- Carries the shaft seal between a servo motor and a greased strain wave reducer, and centres the motor.
- It must come out with the motor and the reducer's Ø59.9 wave generator, in one pull toward the motor.
- Datum: the motor's mounting face; heights run toward the reducer.
- Motor: pilot Ø50, 2.5 mm high; shaft Ø14; body 60 mm square.
- Surrounding adapter: Ø60.5 H7 bore from 2.5 to 10 mm, opening below that in a 20 degree cone to Ø62.3 at the datum.
- The wave generator's hub starts at 12 mm.
- Seal: 14 x 24 x 5, lip toward the grease.
- Play between motor and reducer costs gear life: 0.01 mm at each fit.
- No load but the grease's pressure. 600 a year.

A hole that the Ø59.9 wave generator can pass is far too big for a 14 mm shaft seal. This ring fills the difference and leaves with the motor.

It is turned from 6061 bar. The outside, the motor's Ø50 pilot and the seal's Ø24 bore come from one chucking, since the ring sits in the chain that centres the motor. Its outside is Ø60.49, for 0.01 mm of play. Tolerances alone don't hold that, since an H7 bore of this size may be 0.03 mm over: after anodising, each ring is gauged and paired with its adapter and its motor.

From the motor's face the bore steps from Ø50, 3.5 mm deep, to Ø24 for the 5 mm seal, then to a Ø20 hole in a 1.5 mm shoulder. The seal is pressed in from the motor's side against that shoulder. The ring ends at 10 mm, 2 mm short of the hub.

An O-ring in a groove 1.5 mm deep shuts the outside. At the motor end a conical lip grows to Ø62 and lies in the adapter's cone. The motor's face traps it there, so the ring needs no screws. It is anodised.

The model, in OpenSCAD:

```openscad
// Seal holder. The motor's face shuts its lip in the adapter. That face lies at z = -11; z runs toward the reducer, whose seat is z = 0.

$fn = 96;
eps = 0.01;

register = 0.01;  // a pilot's diameter under its bore between a motor and its reducer, where pilots are gauged and paired: three in series leave 0.015 off centre for the coupling
lead = 0.5;  // lead-in chamfers
seal_lead = tan(20);  // the slope of those that a seal slides over

motor_pilot = 50;
motor_seal = 24;
motor_pilot_length = 2.5;
shaft_seal_width = 5;
hat_relief = 1;  // each seat is sunk inside the clamped flange, so that the diaphragm flexes free
adapter_floor = 11;
adapter_play = 0.1;
thick_cord_width = 2.7;  // of an O-ring's groove
thick_cord_depth = 1.5;
holder_d = 60.5;
holder_lip = 62;
holder_cone = 2.5;
holder_groove_z = -5.5;

holder_radius = (holder_d - register) / 2;
holder_neck = holder_cone - adapter_floor - adapter_play;

module holder_body() {
    rotate_extrude()
        polygon([
            [0, -adapter_floor],
            [holder_lip / 2, -adapter_floor],
            [holder_lip / 2, holder_neck - (holder_lip / 2 - holder_radius) / seal_lead],
            [holder_radius, holder_neck],
            [holder_radius, holder_groove_z],
            [holder_d / 2 - thick_cord_depth, holder_groove_z],
            [holder_d / 2 - thick_cord_depth, holder_groove_z + thick_cord_width],
            [holder_radius, holder_groove_z + thick_cord_width],
            [holder_radius, -hat_relief - lead],
            [holder_radius - lead, -hat_relief],
            [0, -hat_relief]
        ]);
}

// From top down to the motor's face: the way for its shaft, the seat of the shaft seal, and its pilot.
module seal_bore(face, top) {
    pilot_floor = face + motor_pilot_length + 1;
    seal_floor = pilot_floor + shaft_seal_width;
    rotate_extrude()
        polygon([
            [0, top + eps],
            [0, face - eps],
            [motor_pilot / 2 + lead + eps, face - eps],
            [motor_pilot / 2, face + lead],
            [motor_pilot / 2, pilot_floor],
            [motor_seal / 2 + lead, pilot_floor],
            [motor_seal / 2, pilot_floor + lead],
            [motor_seal / 2, seal_floor],
            [motor_seal / 2 - 2, seal_floor],
            [motor_seal / 2 - 2, top + eps]
        ]);
}

difference() {
    holder_body();
    seal_bore(-adapter_floor, -hat_relief);
}
```
